- One layer of a servo motor's rotor core, which carries the magnets on its outside and drives the shaft.
- Shaft: 36 mm seat, with a key 10 mm wide and 70 mm long whose top lies 21 mm from the axis.
- Magnets: eight in a row at 45°, each 23 mm wide with parallel sides, inner radius 33.7 mm, bonded on. They need locating while the adhesive cures.
- There are two rows, front and rear, each over half the core. Against cogging, one row must stand 7.5° further round than the other, on the same straight key.
- Torque: 21.6 N m peak, both ways. Speed: 3000 rpm.
- The core is 75 mm long and takes 150 layers, so 3,000,000 are needed a year. Tooling cost matters.

The 7.5° step between the rows would normally call for two different sheets. Here the magnet positions stand 3.75° off the keyway, half the step. Turned over, the same sheet stands 3.75° off the other way, so one progressive die makes both halves.

Eight ribs, 2.4 mm wide and 1 mm high, stand between the magnets with about 0.3 mm of play on each side. They set the spacing while the adhesive cures.

The bore is 35.95 mm, a 0.05 mm press on the shaft, which centres the core. The key carries the torque: 21.6 / 0.018 = 1,200 N over 60 × 3 mm of flank is under 7 MPa. The keyway is 10.1 mm wide and clears the key's top by 0.3 mm, so the key can't push the core off centre.

The sheet is M400-50A, 0.5 mm thick, with varnish that bonds the stack.

The model, in CadQuery:

```python
"""Rotor lamination. The poles stand half the skew off the keyway, so the rear half of the stack is the same sheet turned over."""

import cadquery as cq

CORE_TIGHT = 0.05
SHEET = 0.5
CORE_SEAT_D = 36
ROTOR_D = 76
BAND_T = 0.3
MAGNET_T = 4
POLES = 8
SKEW = 7.5
ROTOR_CORE_R = ROTOR_D / 2 - BAND_T - MAGNET_T
POLE_RIB_W, POLE_RIB_H = 2.4, 1
KEY_W = 10
KEYWAY_TOP = 21.3

ROTOR_BORE = CORE_SEAT_D - CORE_TIGHT

keyway = (
    cq.Workplane("XY")
    .moveTo(0, (KEY_W + KEYWAY_TOP) / 2)
    .rect(KEY_W + 0.1, KEYWAY_TOP - KEY_W)
    .extrude(SHEET)
    .edges("|Z")
    .fillet(0.3)
)

ribs = (
    cq.Workplane("XY")
    .polarArray(ROTOR_CORE_R, (SKEW + 360 / POLES) / 2, 360, POLES)
    .rect(2 * POLE_RIB_H, POLE_RIB_W)
    .extrude(SHEET)
)

sheet = (
    cq.Workplane("XY")
    .circle(ROTOR_CORE_R)
    .circle(ROTOR_BORE / 2)
    .extrude(SHEET)
    .union(ribs)
    .cut(keyway)
)

result = sheet
```
